- Mask on the front of a robot's head, which should look like one sheet of dark glass. It hides four screws, so it must come off by hand and go back without marks.
- Datum: centre of the head shell's flat front, z outward, mm.
- Shell front: two circles of radius 74 at x ±82, joined by a waist 52.5 high each side of the middle.
- Rubber sleeves, bore 5.8 and 8 long, sit in wells at (±122,±40), from z −0.5 down.
- Eye lenses at x ±82: flange 82 across, z 0 to 4.5, then a body 73.6 across that shows. The plate holds them.
- Trim rings, 143 outside and 125 inside, are bonded on round the eyes.
- Three camera lenses, 13 across, at x 0, y 0 and ±23.
- Touched and wiped daily.
- Yearly need: 200.

It must look like glass, survive prising and carry pegs, so I mould it in gloss black polycarbonate, 2 mm thick. Bare polycarbonate scratches under daily wiping, and gloss black shows it, so the front gets a scratch-resistant hard coat before the trim rings go on: a clear UV-cured acrylic made for polycarbonate, sprayed about 0.01 mm thick. The back and the pegs are masked, so the pegs' fit stays as it is and the lenses are bonded to bare plastic. The rings sit on the coat, so their adhesive must be one that holds on it.

The outline stays about half a millimetre inside the shell's edge, which hides small errors. Round each eye the plate rises 5 mm in a shallow cone. Underneath, that makes room for the lens flange, with about 0.3 mm to spare at its edge. On top, it starts just inside the trim ring and so centres it. The wall follows the cone at nearly the same thickness, so the gloss face shouldn't sink.

The eye holes are 74 across, which shows the lens body and keeps the flange behind. The lenses are bonded in from the back, so that they stay in the plate when it comes off. The camera holes are 14.

Four pegs, 6 across, push into the rubber sleeves. They grip by 0.2 mm on the diameter and need no tool to go in. To come off by hand, the plate needs a place to pull: the back lies flat on the shell, with its edge 0.4 to 0.6 mm inside the shell's, so at a plain edge a fingernail would find nothing to pull and a blade would leave marks. The back therefore has a nail recess at each outer end, at y 0, 20 mm long and 1 mm deep, open at the edge and running 3 mm in from it. A nail is about 0.5 mm thick, so it goes in with as much to spare. Over the recess 1 mm of wall is left. A pull of 30 N at its edge bends it with 30 x 3 = 90 N mm, or 27 MPa, less than half of the 60 or so at which polycarbonate yields. The recess ends under the trim ring, which hides most of any mark that the step leaves on the gloss. I make the pegs hollow with a wall of about 1.1 mm, because solid ones would leave sink marks on the front.

CAD program (CadQuery, mm):

```python
"""Face plate. Its front is hard-coated before the trim rings go on; back and pegs stay bare."""

import cadquery as cq

EYE_X = 82
FACE_Y = -77.5
FACE_R = 74
BROW = [(0, 75.7), (-26, 72.5), (-52, 64.5), (FACE_Y, 52.5)]  # (y, half height) of the head shell between the eyes, from its rear edge to its flat front
FACE_T, EYE_RISE = 2, 5
EYE_RING_BORE = 125
EYE_D = 74
EYE_CONE = (EYE_RING_BORE / 2 - 0.3, EYE_D / 2 + 3, EYE_RISE)
BRIDGE_LENS_D = 14
BRIDGE_PITCH = 23
HEAD_TUBE = (122, 40)
PEG_D = 6
PEG_WALL = 1.1
PEG_L = 10
NAIL_L, NAIL_REACH, NAIL_DEEP = 20, 3, 1  # recesses in the back for a fingernail: along the edge, in from it, and their depth


def both(x, *rest):
    return [(-x, *rest), (x, *rest)]


def four(x, y, *rest):
    return [(-x, -y, *rest), (x, -y, *rest), (-x, y, *rest), (x, y, *rest)]


def cones(points, bottom_r, top_r, height):
    """Upright cones standing on the points."""
    return cq.Workplane("XY").pushPoints(points).eachpoint(cq.Solid.makeCone(bottom_r, top_r, height))


def goggles(radius, waist):
    """Two eye circles, joined by arcs that dip to the waist."""
    blend = (EYE_X ** 2 + waist ** 2 - radius ** 2) / (2 * (radius - waist))
    x, y = EYE_X * blend / (radius + blend), (waist + blend) * radius / (radius + blend)
    return (
        cq.Workplane("XY")
        .moveTo(x, -y)
        .threePointArc((EYE_X + radius, 0), (x, y))
        .threePointArc((0, waist), (-x, y))
        .threePointArc((-EYE_X - radius, 0), (-x, -y))
        .threePointArc((0, -waist), (x, -y))
        .close()
    )


face = goggles(FACE_R - 0.4, BROW[-1][1] - 0.6).extrude(FACE_T)
face = face.union(cones(both(EYE_X, 0, FACE_T), *EYE_CONE))
face = face.cut(cones(both(EYE_X, 0, 0), *EYE_CONE))
face = face.cut(cq.Workplane("XY").pushPoints(both(EYE_X, 0)).circle(EYE_D / 2).extrude(10))
face = face.cut(cq.Workplane("XY").rarray(1, BRIDGE_PITCH, 1, 3).circle(BRIDGE_LENS_D / 2).extrude(10, both=True))

# nail recesses, open at the outer ends
face = face.cut(
    cq.Workplane("XY")
    .pushPoints(both(EYE_X + FACE_R - 0.4, 0))
    .box(2 * NAIL_REACH, NAIL_L, 2 * NAIL_DEEP)
)

# hollow pegs
face = face.union(cones(four(*HEAD_TUBE, 0.4 - PEG_L), PEG_D / 2 - 0.06, PEG_D / 2 + 0.06, PEG_L + FACE_T))
face = face.cut(
    cones(
        four(*HEAD_TUBE, -FACE_T / 2 - PEG_L),
        PEG_D / 2 - PEG_WALL + 0.1,
        PEG_D / 2 - PEG_WALL - 0.02,
        PEG_L + FACE_T,
    )
)

result = face
```
